- Carries the elbow servo and wrist-roll servo of a desktop robot arm; 300 a year.
- Datum: elbow axis is z, x runs to the hand, y down. The elbow horn's face is z = 0, and the upper arm lies beyond it (hub radius 19.5, shank 35 wide), bent by 110 degrees at most.
- Elbow servo: case toward −z and +x, 40.7 x 19.9, flange 54 long, holes 49 x 10, centred at x = 10.15. Flange front at z = −15.5.
- Roll servo: shaft along x at y = −4, z = −16.5, horn's face at x = 104. Case 23 x 12, centred 5.5 below the shaft, flange holes 28 apart. Rear of flange at x = 89, rear of case at x = 73. It goes in from the front, lead first.
- The wrist's back runs at x = 102.4 and needs a face to lean on when the load tips it.
- Three leads pass through. One needs a 35 mm fold of slack.
- Loads: 0.74 N m at the elbow, 0.3 at the wrist. To 35 °C.

Two servos at right angles and loose leads call for a box with pockets. It is 31 mm thick and 37 high in front, printed in PLA on its top face, so both servo seats stand upright and the lead bay opens upward.

- The elbow servo enters from the far side and bears at z = −15.5 on a 12 mm wall, with pilots 8 deep. Its horn's hub and screws turn in a 27 mm hole through the skin.
- The roll servo's window is 4 mm wider on one side. The servo goes in off-centre, its lead passes down a groove, and then it slides over its pilots.
- Behind it a bay, 36 x 21 mm and open below, holds the fold of lead. The servo's case reaches 9 mm into the bay and leaves 27 free; 35 mm of slack, doubled back, takes about 18. A 3 mm roof closes the top.
- The near wall beside the bay would be only 2.5 mm, so a raised cheek adds 7.
- The front face ends at x = 102, which leaves the wrist 0.4 mm to run free and then lean.

The part in FreeCAD (millimetres):

```python
"""Forearm."""

import FreeCAD as App
import Part
from FreeCAD import Vector

FIT = 0.25
SMALL_PILOT = 1.7
BIG = dict(  # standard servo: holes on 49 x 10, 25-tooth spline, M3 centre screw
    length=40.7, width=19.9, mid=10.15, span=54, holes=(49, 10, 2, 2), pilot=2.3, bite=8,
    over=-15.5, boss=-6)
MICRO = dict(  # micro servo: holes 28 apart, 20-tooth spline, M2.5 centre screw
    length=23, width=12, mid=5.5, span=32.4, holes=(28, 1, 2, 1), pilot=SMALL_PILOT, bite=6.5,
    bottom=-31, under=-15, boss=-4.5)
HORN_D = 25
ARM_HORN_L = 19
HORN_ROOM = (HORN_D / 2 + 1, 6)  # radius and depth that a round horn and its screws sweep
RIB_RELIEF = (2.5, 2)  # room for a flange's rib
LEAD_GROOVE, LEAD_SHIFT = (1.25, 4.25), 4  # a micro servo goes in to one side, where its lead passes down a groove beside the screw
FORE_L, FORE_H, FORE_NEAR, FORE_FAR, FORE_BELLY = 102, 37, -3.5, -34.5, 4
CHEEK_T, CHEEK_FROM, CHEEK_SLOPE = 7, 41, 5.5
BAY_FROM, BAY_TO, BAY_W, BAY_ROOF = 46, 82, 21, 3
ROLL_AT = Vector(104, -4, -16.5)
FORE_TAIL, OUTLET, OUTLET_AT = 5, 10, (58, -8)
ROLL_SEAT = App.Placement(ROLL_AT, App.Rotation(Vector(1, 1, 1), 120))  # turns X to Y, Y to Z and Z to X


def edges_along(shape, axis):
    return [e for e in shape.Edges if abs(e.tangentAt(e.FirstParameter).dot(axis)) > 0.9999]


def rounded_block(origin, length, width, corner, amount):
    x, y, z = origin
    block = Part.makeBox(
        length, width, abs(amount), Vector(x - length / 2, y - width / 2, min(z, z + amount))
    )
    return block.makeFillet(corner, edges_along(block, Vector(0, 0, 1)))


def rectangle(x_min, x_max, y_min, y_max, z):
    return Part.makePolygon([
        Vector(x_min, y_min, z),
        Vector(x_max, y_min, z),
        Vector(x_max, y_max, z),
        Vector(x_min, y_max, z),
        Vector(x_min, y_min, z),
    ])


def servo_room(servo, from_below, depth):
    """Pocket for the flange, window for the case and pilots for the screws."""
    seat, sign, shift = (servo["over"], 1, 0) if from_below else (servo["under"], -1, LEAD_SHIFT)
    mid, length = servo["mid"], servo["length"]
    width = servo["width"] + 2 * FIT + shift
    centre = (mid, -shift / 2, seat)
    pocket = rounded_block(centre, servo["span"] + 1.5 + 2 * FIT, width, 2.5, -sign * 25)
    window = rounded_block(centre, length + 2 * FIT, width, 1, sign * depth)
    dx, dy, nx, ny = servo["holes"]
    pilots = [
        Part.makeCylinder(
            servo["pilot"] / 2,
            servo["bite"],
            Vector(mid + (i - (nx - 1) / 2) * dx, (j - (ny - 1) / 2) * dy, seat),
            Vector(0, 0, sign),
        )
        for i in range(nx)
        for j in range(ny)
    ]
    if from_below:
        corner = Vector(mid - servo["span"] / 2, -RIB_RELIEF[0] / 2, seat)
        relief = Part.makeBox(servo["span"], *RIB_RELIEF, corner)
    else:
        corner = Vector(mid - length / 2 - FIT - LEAD_GROOVE[0], -servo["width"] / 2 - FIT, seat - depth)
        relief = Part.makeBox(*LEAD_GROOVE, depth, corner)
    return pocket.multiFuse([window, *pilots, relief]).removeSplitter()


half, tail = FORE_H / 2, -FORE_TAIL - FORE_H / 2
outline = [(tail, -half), (FORE_L, -half), (FORE_L, half), (BAY_TO, half), (tail, half + FORE_BELLY)]
profile = Part.makePolygon([Vector(x, y, FORE_FAR) for x, y in outline + outline[:1]])
arm = Part.Face(profile).extrude(Vector(0, 0, FORE_NEAR - FORE_FAR))
arm = arm.makeFillet(
    half, [e for e in edges_along(arm, Vector(0, 0, 1)) if e.CenterOfMass.x < tail + 0.1]
)
arm = arm.makeChamfer(2, [e for e in arm.Edges if e.BoundBox.ZMax < FORE_FAR + 0.1])

# Raised cheek of the front box
cheek = Part.makeLoft(
    [
        rectangle(CHEEK_FROM, FORE_L, -half, half, FORE_NEAR),
        rectangle(
            CHEEK_FROM + CHEEK_SLOPE,
            FORE_L - CHEEK_SLOPE,
            -half + CHEEK_SLOPE,
            half - CHEEK_SLOPE,
            FORE_NEAR + CHEEK_T,
        ),
    ],
    True,
    True,
)
arm = arm.fuse(cheek)

# Elbow servo from the far side; its shaft and the horn screws come through the skin
arm = arm.cut(servo_room(BIG, True, BIG["boss"] - BIG["over"]))
arm = arm.cut(Part.makeCylinder(*HORN_ROOM, Vector(0, 0, -HORN_ROOM[1])))

# Roll servo from the front, and the lead bay in the underside
roll_room = servo_room(MICRO, False, MICRO["under"] - MICRO["bottom"] + 1)
roll_room.Placement = ROLL_SEAT
arm = arm.cut(roll_room)
arm = arm.cut(Part.makeCylinder(ARM_HORN_L / 2 + 1, -MICRO["boss"], ROLL_AT, Vector(-1, 0, 0)))
bay = Part.makeBox(
    BAY_TO - BAY_FROM,
    FORE_H + FORE_BELLY - BAY_ROOF,
    BAY_W,
    Vector(BAY_FROM, BAY_ROOF - half, ROLL_AT.z - BAY_W / 2),
)
bay = bay.makeChamfer(
    5, [e for e in edges_along(bay, Vector(0, 1, 0)) if e.CenterOfMass.x < BAY_FROM + 0.1]
)
arm = arm.cut(bay)
lead_w = MICRO["width"] + 2 * FIT + LEAD_SHIFT
arm = arm.cut(
    Part.makeBox(
        -2 * MICRO["under"],
        5,
        lead_w,
        Vector(ROLL_AT.x + MICRO["under"], half - 2.5, ROLL_AT.z - LEAD_SHIFT / 2 - lead_w / 2),
    )
)
outlet = rounded_block((*OUTLET_AT, FORE_FAR), OUTLET, OUTLET, 2, ROLL_AT.z - FORE_FAR)  # lead outlet
arm = arm.cut(outlet)

result = arm.removeSplitter()
Part.show(result)
```
